Background: at the front of each rubber track, a pair of wheels runs on either side of a sprung arm. They need a common axle that turns with them.

Requirements, measured from the arm's middle plane and alike on both sides:
- Two 6004 ball bearings (20 × 42 × 12) sit in the arm from 3 to 15, and their inner rings need a stop between them.
- A sleeve of 20 bore follows from 15 to 23, then a wheel hub of 20 bore from 23, whose floor is at 50. An M8 × 30 screw through that floor, its head seated at 66, clamps hub, sleeve and bearing.
- The track loads each wheel at 42. The spring gives 2.1 kN in all at full recoil, and the load turns round the axle.
- Grease inside, silty water outside.
- Low mass; 80 a year.

Each wheel takes up to 1.05 kN, 33 outside the middle of its bearing. That bends the axle with 35 N m, or 44 MPa on a 20 mm section. As the axle turns, this is an alternating stress. The corners beside the collar take the full bending and can double it, to 88 MPa; 6061-T6 bears about 95 MPa for 500 million turns. The program draws these corners square. They must be turned with a radius of 0.4, which the bearings' own corners of 0.6 clear. Aluminium makes the axle about 80 g, against about 240 g in steel.

It is turned from bar, 98 long. Both ends are 19.98, so that bearings, sleeves and hubs slide on by hand. But the load turns round the inner rings, and a loose ring creeps and wears the aluminium; the screws' clamping alone is no sure hold against that. Both inner rings are therefore set on the axle with retaining compound, which fills their gap of up to 0.02. The rings are stainless, on which the compound sets slowly, so an activator goes on first. A bearing that is pressed off later is replaced. A collar in the middle, 25 across and 6 wide, is the stop for both inner rings.

The ends stop at 49, short of the hubs' floors at 50. The screws therefore clamp the stack of hub, sleeve and ring against the collar, and not the hub against the axle's end. Each end is tapped M8, 16 deep, of which the screw uses 13. The drilled hole ends well outside the bearing, where the bending is greatest.

CAD program (build123d, mm):

```python
"""Idler axle."""

from collections import namedtuple
from build123d import *

X = (1, 0, 0)
Y = (0, 1, 0)
Z = (0, 0, 1)
NZ = (0, 0, -1)
COARSE = {3: 0.5, 4: 0.7, 5: 0.8, 6: 1, 8: 1.25, 10: 1.5, 12: 1.75}


def at(point, z=Z, x=None):
    """The place that puts a piece's origin on point and its z axis along z."""
    return Plane(origin=point, x_dir=x or (Y if abs(Vector(z).normalized().X) > 0.9 else Vector(X) - Vector(z).normalized() * Vector(z).normalized().X), z_dir=z).location


def stepped(z, *steps, bore=False, edge=0.5):
    """Turned profile [(diameter, z)] of steps (diameter, length) or (from, to, length), with its outer edges chamfered. Grooves stay square."""
    steps, way, points = [(s[0], s[-2], s[-1]) for s in steps], -1 if bore else 1, []
    groove = [not bore and 0 < k < len(steps) - 1 and steps[k - 1][1] > s[0] and s[1] < steps[k + 1][0] for k, s in enumerate(steps)]
    for k, (d0, d1, length) in enumerate(steps):
        first = d0 == d1 > 0 and (k == 0 or way * (d0 - steps[k - 1][1]) > 2 * edge and not groove[k - 1])
        last = d0 == d1 > 0 and (k == len(steps) - 1 or way * (d1 - steps[k + 1][0]) > 2 * edge and not groove[k + 1])
        points += [(d0 - way * 2 * edge, z), (d0, z + edge)] if first else [(d0, z)]
        z += length
        points += [(d1, z - edge), (d1 - way * 2 * edge, z)] if last else [(d1, z)]
    return [p for k, p in enumerate(points) if k == 0 or p != points[k - 1]]


def half_section(outside, bore=None):
    """The face that a turned piece is revolved from."""
    bore = bore or [(0, outside[0][1]), (0, outside[-1][1])]
    while len(bore) > 2 and bore[-1][0] == bore[-2][0] == 0 and bore[-3][0] == 0:
        bore = bore[:-2] + bore[-1:]
    return Face(Wire.make_polygon([(d / 2, 0, z) for d, z in outside + bore[::-1]]))


Bore = namedtuple("Bore", "at along d depth tap pitch tap_depth ream sink", defaults=(0, 0, 0, 0, 0))


def tapped(points, along, m, depth, pitch=None):
    """Tapped holes; the drill goes three pitches deeper than the thread."""
    pitch = pitch or COARSE[m]
    return [Bore(p, along, round(m - pitch + 0.01, 1), depth + 3 * pitch, m, pitch, depth) for p in points]


def drill(holes):
    """Takes the holes out of the part that is being built, each with the drill's point."""
    tools = []
    for h in holes:
        d = h.ream or h.d
        mouth = [(h.tap, -2), (h.tap, h.tap_depth), (d, h.tap_depth)] if h.tap else [(h.sink, -2), (h.sink, 0), (d, (h.sink - d) / 2)] if h.sink else [(d, -2)]
        tools.append(at(h.at, h.along) * Solid.revolve(half_section(mouth + [(d, h.depth)], [(0, -2), (0, h.depth + 0.3 * h.d)]), 360, Axis.Z))
    for tool in tools:
        add(tool, mode=Mode.SUBTRACT)


IDLER_FLOOR = 3
idler_axle_outside = stepped(-49, (19.98, 49 - IDLER_FLOOR), (25, 2 * IDLER_FLOOR), (19.98, 49 - IDLER_FLOOR))  # both bearings' inner rings are set on it with retaining compound
idler_axle_holes = tapped([(0, 0, 49)], NZ, 8, 16) + tapped([(0, 0, -49)], Z, 8, 16)

with BuildPart() as p:
    revolve(half_section(idler_axle_outside), Axis.Z)
    drill(idler_axle_holes)

result = p.part
```
